This part keeps a toy car's wheel on its hollow stub axle. A child fits it by hand as the last step, without glue or tools. Distances are from the stub's outer end face, along its axis.

- The stub is 5.2 mm across near its end and has a 2.5 mm hole, 6.2 mm deep.
- The wheel's hub turns on the stub at about 65 rpm. Its end face lies 0.15 mm inboard of the stub's and is a ring, 5.4 mm inside and 7.3 mm outside.
- The wheel must keep turning freely, and must stay on under a pull of 50 N.
- The tyre's outer face is 15 mm further out; nothing may stand beyond it.
- Splashes of brine, rinsing under a tap.
- 400,000 are needed a year.

50 N has to be held by a push fit in a plain 2.5 mm hole, at moulding tolerances. A round shank would be either loose or too stiff to push home. So the shank has four flats, and only the corners between them grip. They measure 2.7 mm across and flatten as they enter.

The shank is 5.9 mm long and uses nearly all of the 6.2 mm hole. The estimate is about 60 N, to be tested. Its tip is tapered to start easily.

The head is 6.4 mm across, so it overlaps the hub's ring by 0.5 mm all round. It seats on the stub's end, not on the hub, and the 0.15 mm step leaves the wheel free. It is 3 mm thick to give fingers something to push. A ring-shaped groove underneath, 1.6 deep, keeps that thickness from sinking as it cools.

ABS, moulded along the shank and parted under the head, needs no slides.

The model, in build123d:

```python
"""Wheel pin. A cupped head under z = 0, and a shank with crush corners that is pressed into the stub."""

from math import asin, cos, pi, radians, sin
from build123d import *

CRUSH, CRUSH_LAND = 0.2, 0.2  # a peg's corners over its hole, twice the mould's tolerance, and the width of each
LEAD_IN = 0.3
PEG_L = 2.8
PIN_D, PIN_HEAD, HEAD_T, PIN_SHANK = 2.5, 6.4, 3, 5.9
ADD, CUT = Mode.ADD, Mode.SUBTRACT
DOWN = (0, 0, -1)


def level(z, down=False):
    """A sketch plane at height z; facing down, it keeps y and mirrors x."""
    return Plane((0, 0, z), x_dir=(-1, 0, 0), z_dir=DOWN) if down else Plane.XY.offset(z)


def polar(r, angle):
    return r * cos(radians(angle)), r * sin(radians(angle))


def flatted(d, flat, turns=(90,)):
    """A circle with key flats."""
    with BuildSketch() as sketch:
        Circle(d / 2)
        for turn in turns:
            with Locations(polar(flat + d / 2, turn)):
                Rectangle(d, d, rotation=turn, mode=CUT)
    return sketch.sketch


def raised(plane, sketch, depth, slope=0, mode=ADD):
    """Extrudes a sketch from a plane; with a slope in degrees it narrows as it goes."""
    solids = [Solid.extrude(face, (0, 0, depth)) for face in sketch.faces()]
    if slope:
        solids = [s.draft([f for f in s.faces() if f.bounding_box().size.Z > depth / 2], Plane.XY, slope) for s in solids]
    add([s.moved(plane.location) for s in solids], mode=mode)


def turned(plane, profile, mode=ADD, arc=360):
    """Revolves (radius, height) corners about the plane's normal."""
    with BuildSketch(Plane(plane.origin, x_dir=plane.x_dir, z_dir=-plane.y_dir)) as section:
        Polygon(*profile, align=None)
    revolve(section.sketch, Axis(plane.origin, plane.z_dir), arc, mode=mode)


def crush_peg(plane, hole, length=PEG_L, corners=4, lead_in=LEAD_IN):
    """A peg with flats that clear its round hole; only the corners between them grip, and they flatten as it goes in."""
    r, step = (hole + CRUSH) / 2, 360 / corners
    flat = r * cos(pi / corners - asin(CRUSH_LAND / 2 / r))
    with BuildPart(mode=Mode.PRIVATE) as pin:
        raised(plane, flatted(2 * r, flat, [step * (k + 0.5) for k in range(corners)]), length)
        turned(plane, [(r + 0.1, length - 1.4 * lead_in), (r + 0.1, length), (r - 0.25, length)], CUT)
    add(pin.part)


with BuildPart() as pin:
    turned(level(0), [(0, 0), (PIN_HEAD / 2, 0), (PIN_HEAD / 2 - 0.05, 0.4 - HEAD_T), (PIN_HEAD / 2 - 0.45, -HEAD_T), (0, -HEAD_T)])
    turned(level(0), [(1.4, 0), (2.15, 0), (2.1, -1.6), (1.45, -1.6)], CUT)
    crush_peg(level(0), PIN_D, PIN_SHANK)

result = pin.part
```
